- This post carries the right end of a dispensing robot's bridge. Datum: lower, inner, front corner; sizes in mm back, up and out.
- Base, against the inner face: M6 at 25 and 95 back, 23 and 100 up; dowels 4 mm thick, 4 proud, at 12 and 102 back, 6.5 up.
- Beam end, same face: M4 at 12 and 44 back, 366 and 450 up; like dowels at 44.5 back, 372.5 and 443.5 up. Its rear half: M3 at 105.5 back, 366 and 450 up, and at 68 back, 450 up.
- Front cover: M3, 24 out, 393 and 423 up.
- Two M4 buffers, inner face, 16 back, 388 and 428 up; a carriage hits each with about 300 N.
- The top, at 455 up, is closed by a cap with two M3 screws, 24.5 out, 25 and 95 back.
- In use the beam pushes sideways with 63 N at 408 up.
- Indoors, within the operator's reach. Yearly need: 300.

Sideways stiffness and many screws into one face settle this piece. It is a 31 x 112 mm hollow 6063-T6 extrusion, 455 mm long, sawn, machined and anodised.

The two broad walls are 4 mm thick and far apart, with two 6 mm webs between them, for about 186,000 mm⁴ in the weak direction. Held by the base at 100 mm and the beam at 408, it moves 63 x 308³ / (12 x 70,000 x 186,000) = 0.01 mm.

Screw heads drop through counterbores in the outer wall and bear on the inner one. Short screws then do, and tightening cannot squeeze the box. The front wall is 6 mm thick, for the cover's M3 threads.

Each dowel pair meets one reamed hole and one 5 x 4.03 mm slot, so the pins' distance may be 0.5 mm off without jamming. Broad end edges and counterbores are chamfered 0.25 mm for the hand. The hollow's own edges at the foot, and the 31 mm end edges at front and rear, are left to hand deburring.

The part in build123d (millimetres):

```python
"""Right column."""

from collections import namedtuple
from build123d import *

X, Y, Z = Vector(1, 0, 0), Vector(0, 1, 0), Vector(0, 0, 1)
CUT = Mode.SUBTRACT
PITCH = {3: 0.5, 4: 0.7, 5: 0.8, 6: 1, 8: 1.25}  # ISO metric coarse
CORE = {3: 2.5, 4: 3.3, 5: 4.2, 6: 5, 8: 6.8}
CLEAR = {3: 3.4, 4: 4.5, 5: 5.5, 6: 6.6, 8: 9}
COUNTERBORE = {3: 6, 4: 8, 5: 10, 6: 12}
LEAD_IN = 0.4  # chamfer at the mouth of a seat
EDGE_BREAK, DIE_CORNER = 0.25, 0.5  # edges that a hand meets: chamfer where they are cut, radius where they are extruded
COUNTERSINK = 2.24  # ISO 10642 head, in thread diameters
Holes = namedtuple("Holes", "kind size at into depth sink mouth", defaults=[0, 0])
Pocket = namedtuple("Pocket", "at into along length width radius depth through mouth", defaults=[False, 0])
Pan = namedtuple("Pan", "t length width sides")


def grid(xs, ys, zs):
    xs, ys, zs = (v if isinstance(v, (list, tuple)) else [v] for v in (xs, ys, zs))
    return [(x, y, z) for x in xs for y in ys for z in zs]


def pair(half, middle=0):
    return [middle - half, middle + half]


def row(count, step, middle=0):
    return [middle + (k - (count - 1) / 2) * step for k in range(count)]


def level(points, z):
    return [(p[0], p[1], z) for p in points]


def carried(frame, points):
    return [tuple((frame * Pos(*p)).position) for p in points]


DOWEL_D = 4
DOWEL_SLOT_L, DOWEL_SLOT_W = DOWEL_D + 1, DOWEL_D + 0.03
SENSOR_TAB = 2.5  # slotted optical sensor
SENSOR_SCREWS = Holes("clear", 3, grid(6, pair(4), SENSOR_TAB), -Z, SENSOR_TAB)


def hole_and_slot(dowels):
    """What slips on to two dowels: a reamed hole sets the place, and a slot that points at it sets the angle."""
    first, second = dowels.at
    along = (Vector(second) - first).normalized()
    return [dowels._replace(at=[first]), Pocket([second], dowels.into, along, DOWEL_SLOT_L, DOWEL_SLOT_W, DOWEL_SLOT_W / 2, dowels.depth, True, LEAD_IN)]


BASE_W = 600
FOOT_H = 20
COLUMN_W, COLUMN_D, COLUMN_H, COLUMN_Y = 31, 112, 455, 386
BEAM_H, BEAM_WEB_Y = 94, 432
BEAM_TOP = FOOT_H + COLUMN_H
BEAM_Z = BEAM_TOP - BEAM_H / 2
SIDE_SLOTS = (23, 100)
COLUMN_PIN_Y, COLUMN_PIN_Z = [12, 102], 6.5  # two dowels set each column on its side
DUCT_D, DUCT_Y, DUCT_Z = 26, 450, 70  # way of the cables from the base into the left column
COLUMN_FACE = BEAM_WEB_Y - COLUMN_Y  # in the beam's frame
BEAM_PORTS = [(-42, 34, 0), (42, 34, 180), (-42, 2, 290), (42, 2, 250)]
BACK_PORTS = [(-42, -59.5, 45), (42, -59.5, 135), (42, -22, 180)]
X_COVER_CROWN = 11
COVER_RIBS = pair(15)
X_COVER_SCREWS = Holes("clear", 3, grid(pair(324), COVER_RIBS, X_COVER_CROWN), -Z, X_COVER_CROWN, 1.4)
BEAM_PIN_Y, BEAM_PIN_Z = pair(35.5), 1.5
COLUMN_WALL, COLUMN_WEB, COLUMN_REAR_WALL = 4, 6, 3
COLUMN_BOLT_Y, COLUMN_LINES, COLUMN_FLUTES = [25, 95], [18, 39, 74, 80], row(4, 5, COLUMN_W / 2)
COLUMN_WEBS, COLUMN_PORTS = [35.5, 84.5], [(24.5, y, 180) for y in COLUMN_BOLT_Y]
COLUMN_FRAMES = {hand: Pos(hand * BASE_W / 2, COLUMN_Y, FOOT_H) for hand in (-1, 1)}
COLUMN_BUFFERS = grid(0, 16, pair(20, BEAM_Z - FOOT_H))  # one for each web of the saddle
X_SENSOR = Plane((0, 14.3, BEAM_Z - FOOT_H), Y, X).location  # on the left column
COLUMN_WINDOW = Pocket([(0, DUCT_Y - COLUMN_Y + 2, BEAM_Z - FOOT_H)], -X, Z, 40, DUCT_D, 10, COLUMN_WALL, True)  # cables into the beam
COLUMN_SPARE_HOLE = Holes("plain", 7, [(-8, 0, 445)], Y, COLUMN_WEB)  # in the left column's front, half behind the cover
AIR_PLATE = Pan(2, 94, 170, {180: 20, 270: 20})
AIR_PLATE_FRAME = Plane((-BASE_W / 2 - COLUMN_W, 438.5, 369.5), -Y, -X).location
AIR_PLATE_SCREWS = Holes("clear", 4, grid([-20, 0], pair(70, 4), AIR_PLATE.t), -Z, AIR_PLATE.t)


def column_screws(hand):
    """Into the base's slot nuts, the beam and the beam's back. Their heads pass the outer wall and bear on the inner one."""
    spots = [(6, grid(hand * COLUMN_W, COLUMN_BOLT_Y, SIDE_SLOTS))]
    spots += [(size, [(hand * COLUMN_W, COLUMN_FACE - z, BEAM_Z - FOOT_H + y) for y, z, _ in ports]) for size, ports in ((4, BEAM_PORTS), (3, BACK_PORTS))]
    return [Holes("clear", size, at, X * -hand, COLUMN_W, COLUMN_W - COLUMN_WALL, EDGE_BREAK) for size, at in spots]


def column_cuts(hand):
    cover = [(x - hand * BASE_W / 2, 0, BEAM_Z - FOOT_H + y) for x, y, _ in X_COVER_SCREWS.at if x * hand > 0]
    pin_pairs = grid(0, COLUMN_PIN_Y, COLUMN_PIN_Z), grid(0, COLUMN_FACE - BEAM_PIN_Z, [BEAM_Z - FOOT_H + y for y in BEAM_PIN_Y])
    cuts = [*column_screws(hand), Holes("tapped", 4, COLUMN_BUFFERS, X * hand, COLUMN_WALL), Holes("tapped", 3, cover, Y, COLUMN_WEB),
            *[cut for pins in pin_pairs for cut in hole_and_slot(Holes("reamed", DOWEL_D, pins, X * hand, COLUMN_WALL))]]
    if hand < 0:
        cuts += [COLUMN_WINDOW._replace(at=[(0, DUCT_Y - COLUMN_Y, DUCT_Z), *COLUMN_WINDOW.at]), COLUMN_SPARE_HOLE,
                 Holes("tapped", 3, carried(X_SENSOR, level(SENSOR_SCREWS.at, 0)), -X, COLUMN_WALL),
                 Holes("tapped", 4, carried(COLUMN_FRAMES[-1].inverse() * AIR_PLATE_FRAME, level(AIR_PLATE_SCREWS.at, 0)), X, COLUMN_WALL)]
    return cuts


def span(xs, ys, mode=Mode.ADD):
    with Locations((sum(xs) / 2, sum(ys) / 2)):
        Rectangle(abs(xs[1] - xs[0]), abs(ys[1] - ys[0]), mode=mode)


def rod(d, z0, z1, mode=Mode.ADD):
    with Locations((0, 0, (z0 + z1) / 2)):
        Cylinder(d / 2, abs(z1 - z0), mode=mode)


def facing(point, way):
    """A place whose z points that way."""
    return Plane(origin=point, z_dir=way).location


def screw_ports(ports, size):
    """Open screw ports of an extrusion, at the tap's core size."""
    with Locations(*[Location((x, y), turn) for x, y, turn in ports]):
        Circle(size + 0.3)
        Circle(CORE[size] / 2, mode=CUT)
        span((0, size + 1), pair(0.2 * size), CUT)


def edge_breaks(corners):
    """What a chamfer takes off at these corners."""
    with Locations(*corners):
        RegularPolygon(EDGE_BREAK, 4)


def hole_d(holes):
    return CLEAR[holes.size] if holes.kind in ("clear", "sunk") else holes.size


def rounded(length, width, radius):
    if 2 * radius < width:
        RectangleRounded(length, width, radius)
    elif length > width:
        SlotOverall(length, width)
    else:
        Circle(radius)


def machine(cuts):
    """Takes holes and pockets out of the piece that is being built."""
    for cut in cuts:
        if isinstance(cut, Pocket):
            with BuildSketch(*[Plane(p, cut.along, cut.into) for p in cut.at]) as sketch:
                rounded(cut.length, cut.width, cut.radius)
            extrude(sketch.sketch, cut.depth, dir=cut.into, mode=CUT)
            if cut.mouth:
                chamfer(edges(Select.LAST).group_by(Axis((0, 0, 0), cut.into))[0], cut.mouth)
            continue
        with Locations(*[facing(p, cut.into) for p in cut.at]):
            rod(hole_d(cut), 0, cut.depth, CUT)
            if cut.kind == "blind":
                rod(CORE[cut.size], 0, cut.depth + 2 * PITCH[cut.size], CUT)
            if cut.kind == "sunk":
                head = COUNTERSINK * cut.size / 2
                Cone(head, 0, head, align=(Align.CENTER, Align.CENTER, Align.MIN), mode=CUT)
            if cut.kind == "dowel":
                with Locations((0, 0, cut.depth)):
                    Cone(cut.size / 2, 0, 0.3 * cut.size, align=(Align.CENTER, Align.CENTER, Align.MIN), mode=CUT)
            if cut.kind in ("reamed", "dowel"):
                Cone(cut.size / 2 + LEAD_IN, cut.size / 2 - LEAD_IN, 2 * LEAD_IN, align=(Align.CENTER, Align.CENTER, Align.MIN), mode=CUT)
            if cut.sink:
                rod(COUNTERBORE[cut.size], 0, cut.sink, CUT)
            if cut.mouth:
                rim = COUNTERBORE[cut.size] / 2
                Cone(rim + cut.mouth, rim - cut.mouth, 2 * cut.mouth, align=(Align.CENTER, Align.CENTER, Align.MIN), mode=CUT)


def column_section(hand):
    with BuildSketch() as section:
        span((0, COLUMN_W), (0, COLUMN_D))
        fillet(section.vertices(), 1.5)
        span((COLUMN_WALL, COLUMN_W - COLUMN_WALL), (COLUMN_WEB, COLUMN_D - COLUMN_REAR_WALL), CUT)
        for y in COLUMN_WEBS:
            span((1, COLUMN_W - 1), pair(COLUMN_WEB / 2, y))
        screw_ports(COLUMN_PORTS, 3)
        for y in COLUMN_BOLT_Y:
            span((0, 1.5), pair(1.5, y), CUT)
            fillet(section.vertices().sort_by_distance((0, y, 0))[:2], DIE_CORNER)
        with Locations(*[(COLUMN_W, y) for y in COLUMN_LINES], *[(x, y) for x, y, _ in grid(COLUMN_FLUTES, [0, COLUMN_D], 0)]):
            Rectangle(0.8, 0.8, rotation=45, mode=CUT)
        if hand < 0:
            mirror(about=Plane.YZ, mode=Mode.REPLACE)
    return section.sketch


def column_taps(hand):
    return [Holes("port", 3, [(hand * x, y, COLUMN_H) for x, y, _ in COLUMN_PORTS], -Z, 10)]


hand = 1

with BuildPart() as post:
    extrude(column_section(hand), COLUMN_H, dir=Z)
    machine(column_cuts(hand) + column_taps(hand))
    with BuildSketch(Plane.XZ) as sawn_edges:
        edge_breaks(grid([0, hand * COLUMN_W], [0, COLUMN_H], 0))
    extrude(sawn_edges.sketch, COLUMN_D, dir=Y, mode=CUT)

result = post.part
```
